- Datum: centre of the servo's underside, z up, x toward the motor. Millimetres.
- This part shuts the electronics side of the case. The wall above it starts at z 3.9, outline 40.2 × 20.2, inner side faces at y ±8.9. Its screw columns fill the corners beyond x ±15.3.
- Four screws at (±17.5, ±7.5) pull it up. Their heads, Ø3.4 × 1.1, may not stand below z 0.
- The motor, Ø17 at x 9.4, ends at z 2.2, with a Ø5 tail down to z 1.4. Its two solder tags, at x 3.9 and y ±3.2, also reach down to z 1.4, and the Ø1 wires that run from them toward the board reach down to z 1.3. It is glued above; if the glue fails it must not slide out, but the cover may not press on it.
- A circuit board, 17.2 wide, x -18.5 to -0.75, has its underside at z 7.2 and needs support along its long edges.
- A soft lead relief passes the end wall at x -20.1, centred on z 3.3, in an opening 5.7 × 2.5 shared with the wall above.
- Dry, -20 to +60 °C. 150,000 a year.

The cover is a shallow tray in PA6-GF30, injection moulded, with a 1.2 mm floor. All its features point up or down, so a plain two-plate mould makes it.

Its corners are cut back 1.2 mm, which puts the 1.1 mm screw heads just inside the underside. Round each screw column the floor steps up by 0.9 mm, or only about 0.3 mm of plastic would join the two past the cut-back.

A ring of 6 mm bore stands under the motor and stops 0.3 mm short of it. The floor inside the ring is cut to leave the same gap under the tail. The cover therefore closes on its seam and never clamps the motor. On a flat floor, though, the ring would not catch a loose motor: the wires would meet the floor after 0.1 mm and the solder tags after 0.2 mm, before the ring's 0.3 mm is used up. So the floor has two grooves under them, 0.3 mm deep and 2 mm wide, at y ±3.2 from x 0 to 4.5. They leave 0.9 mm of floor, and a loose motor lands on the ring with 0.1 mm still free under the wires.

Posts along both sides end 0.2 mm below the board. Lugs reach 1 mm into the case above, with 0.1 mm of play at each side wall, and locate the cover. At the lead's end, lug and post are one piece. The end wall carries the lower part of the relief's opening.

The model, in build123d:

```python
"""Bottom cover."""

from typing import NamedTuple
from build123d import *

ON_BASE = (Align.CENTER, Align.CENTER, Align.MIN)
HANGING = (Align.CENTER, Align.CENTER, Align.MAX)
CASE_W = 20
CASE_R = 1.3
LOWER_L, LOWER_W = 40.2, 20.2  # at the lower seam, where the draft starts
DRAFT = 0.5
WALL, RIB, CORNER_ROUND, FLOOR_ROUND = 1.2, 1, 0.5, 0.3
SLIP = 0.1
EDGE_BREAK = 0.1
LOWER_SEAM = 3.9
BASE_CHAMFER = 1.1
SCREW_X, SCREW_Y = 17.5, 7.5
SCREW_CLEAR_D = 2.2
NOTCH_R, NOTCH_H = 1.9, 1.2  # the base is cut back round each screw head
NOTCH_ROOF = 0.9
COLUMN_R = 2.2
LIP_H = 1
LUG_X, LUG_ROUND = 14.65, 0.45


class Gear(NamedTuple):
    module: float
    teeth: int
    shift: float
    tip_d: float
    width: float
    thinning: float  # off the teeth; that of two gears together is the backlash of their mesh
    pressure_angle: float = 20

    @property
    def pitch_r(self):
        return self.module * self.teeth / 2

    @property
    def shifted_r(self):
        return self.pitch_r + self.module * self.shift

    @property
    def root_r(self):
        return self.shifted_r - 1.25 * self.module


MOTOR_PINION, WHEEL_1 = Gear(0.3, 9, 0.5, 3.5, 2, 0.02), Gear(0.3, 49, -0.5, 15, 1, 0.04)
PINION_3, OUTPUT_WHEEL = Gear(0.5, 11, 0.2, 6.66, 5, 0.06, 25), Gear(0.5, 32, -0.1, 16.8, 4.7, 0, 25)
OUTPUT_X = -10.1
CENTRE_X = OUTPUT_X + OUTPUT_WHEEL.shifted_r + PINION_3.shifted_r
MOTOR_X = CENTRE_X + WHEEL_1.shifted_r + MOTOR_PINION.shifted_r
END_PLAY = 0.2
MOTOR_D, MOTOR_L, MOTOR_FACE = 17, 18, 20.2
MOTOR_TAIL_H = 0.8
MOTOR_TAG_Y = 3.2
TAG_GROOVE_FROM, TAG_GROOVE_TO, TAG_GROOVE_W = 0, 4.5, 2  # under the motor's solder tags and the wires that run from them
MOTOR_PAD_BORE = 6
MOTOR_PLAY = 0.3  # under the motor's end cap and tail, so that the bottom cover shuts on its seam
BOARD_Z = 7.2
BOARD_RIB_X = (-13, -3)
BOARD_RIB_Y = 7.6
LEAD_Z = 3.3
RELIEF_NOTCH = (5.7, 2.5)
SCREW_PLACES = [(sx * SCREW_X, sy * SCREW_Y) for sx in (-1, 1) for sy in (-1, 1)]
END_WALL_X = -LOWER_L / 2


def level(z):
    return Plane.XY.offset(z)


def corner_blocks(radius):
    """Four blocks that fill the case's corners, rounded about the screws."""
    with BuildSketch() as blocks:
        with GridLocations(2 * (SCREW_X + CASE_W / 2 - radius), 2 * (SCREW_Y + CASE_W / 2 - radius), 2, 2):
            RectangleRounded(CASE_W, CASE_W, radius)
    return blocks.sketch


def room(length, width, corner_r, mouth_z, floor_z, draft, wall=None):
    """The inside of a case part, between its walls and its four screw columns, with rounded corners."""
    with BuildPart() as space:
        with BuildSketch(level(mouth_z)) as plan:
            Rectangle(length - 2 * WALL, width - 2 * WALL)
            add(corner_blocks(corner_r), mode=Mode.SUBTRACT)
            if wall:
                add(wall, mode=Mode.SUBTRACT)
            fillet([v for v in plan.vertices() if abs(v.X) > length / 2 - WALL - 1e-4 or abs(v.Y) > width / 2 - WALL - 1e-4], CORNER_ROUND)
        extrude(amount=floor_z - mouth_z, taper=draft)
        fillet(space.edges().filter_by_position(Axis.Z, floor_z - 1e-4, floor_z + 1e-4), FLOOR_ROUND)
    return space.part


def side_ribs(spans, outer_y):
    """Round-cornered ribs along both side walls; each reaches half a wall beyond the two ends of its span in x."""
    with BuildSketch() as ribs:
        for start, end in spans:
            with Locations(((start + end) / 2, BOARD_RIB_Y)):
                RectangleRounded(end - start + WALL, outer_y - BOARD_RIB_Y, LUG_ROUND, align=(Align.CENTER, Align.MIN))
        mirror(about=Plane.XZ)
    return ribs.sketch


with BuildPart() as cover:
    with BuildSketch(level(LOWER_SEAM)):
        RectangleRounded(LOWER_L, LOWER_W, CASE_R)
    extrude(amount=-LOWER_SEAM, taper=DRAFT)
    chamfer(cover.edges().group_by(Axis.Z)[0], BASE_CHAMFER)
    chamfer(cover.edges().group_by(Axis.Z)[-1], EDGE_BREAK)
    # Corners cut back for the screw heads
    with BuildSketch():
        add(corner_blocks(NOTCH_R))
    extrude(amount=NOTCH_H, mode=Mode.SUBTRACT)
    # Tray, stepped over the screw heads
    add(room(LOWER_L, LOWER_W, COLUMN_R, LOWER_SEAM, NOTCH_H + NOTCH_ROOF, 0), mode=Mode.SUBTRACT)
    add(room(LOWER_L, LOWER_W, NOTCH_R + RIB, LOWER_SEAM, WALL, 0), mode=Mode.SUBTRACT)
    # Ring to catch a loose motor
    with BuildSketch(level(WALL)):
        with Locations((MOTOR_X, 0)):
            Circle(MOTOR_PAD_BORE / 2 + RIB)
            Circle(MOTOR_PAD_BORE / 2, mode=Mode.SUBTRACT)
    extrude(amount=MOTOR_FACE - MOTOR_L - MOTOR_PLAY - WALL)
    # Two steps are cut back for the motor's rim, and the floor for its tail
    with Locations((MOTOR_X, 0, MOTOR_FACE - MOTOR_L - MOTOR_PLAY)):
        Cylinder(MOTOR_D / 2 + SLIP, LOWER_SEAM, align=ON_BASE, mode=Mode.SUBTRACT)
        Cylinder(MOTOR_PAD_BORE / 2, MOTOR_TAIL_H, align=HANGING, mode=Mode.SUBTRACT)
    # Grooves for the motor's tags and wires, which would else meet the floor before the motor meets the ring
    with Locations(*[((TAG_GROOVE_FROM + TAG_GROOVE_TO) / 2, side * MOTOR_TAG_Y, WALL) for side in (-1, 1)]):
        Box(TAG_GROOVE_TO - TAG_GROOVE_FROM, TAG_GROOVE_W, MOTOR_PLAY, align=HANGING, mode=Mode.SUBTRACT)
    # Feet of the posts and lugs; those in the corners run into the screw columns
    side_y, (corner_post, inner_post) = LOWER_W / 2 - WALL, BOARD_RIB_X
    with BuildSketch(level(WALL)):
        add(side_ribs([(-SCREW_X, corner_post), (inner_post, inner_post), (LUG_X, SCREW_X)], side_y + WALL / 2))
    extrude(amount=LOWER_SEAM - WALL)
    # Posts under the board, and lugs that locate the cover in the middle case; at the lead's end, lug and post are one
    for spans, top in (([(x, x) for x in BOARD_RIB_X], BOARD_Z - END_PLAY), ([(-LUG_X, corner_post), (LUG_X, LUG_X)], LOWER_SEAM + LIP_H)):
        with BuildSketch(level(LOWER_SEAM)):
            add(side_ribs(spans, side_y - SLIP))
        extrude(amount=top - LOWER_SEAM, taper=2 * DRAFT)
    # Screw holes, and the lower part of the strain relief's notch
    with Locations(*SCREW_PLACES):
        Cylinder(SCREW_CLEAR_D / 2, LOWER_SEAM, align=ON_BASE, mode=Mode.SUBTRACT)
    with Locations((END_WALL_X, 0, LEAD_Z)):
        Box(3 * WALL, *RELIEF_NOTCH, mode=Mode.SUBTRACT)

result = cover.part
```
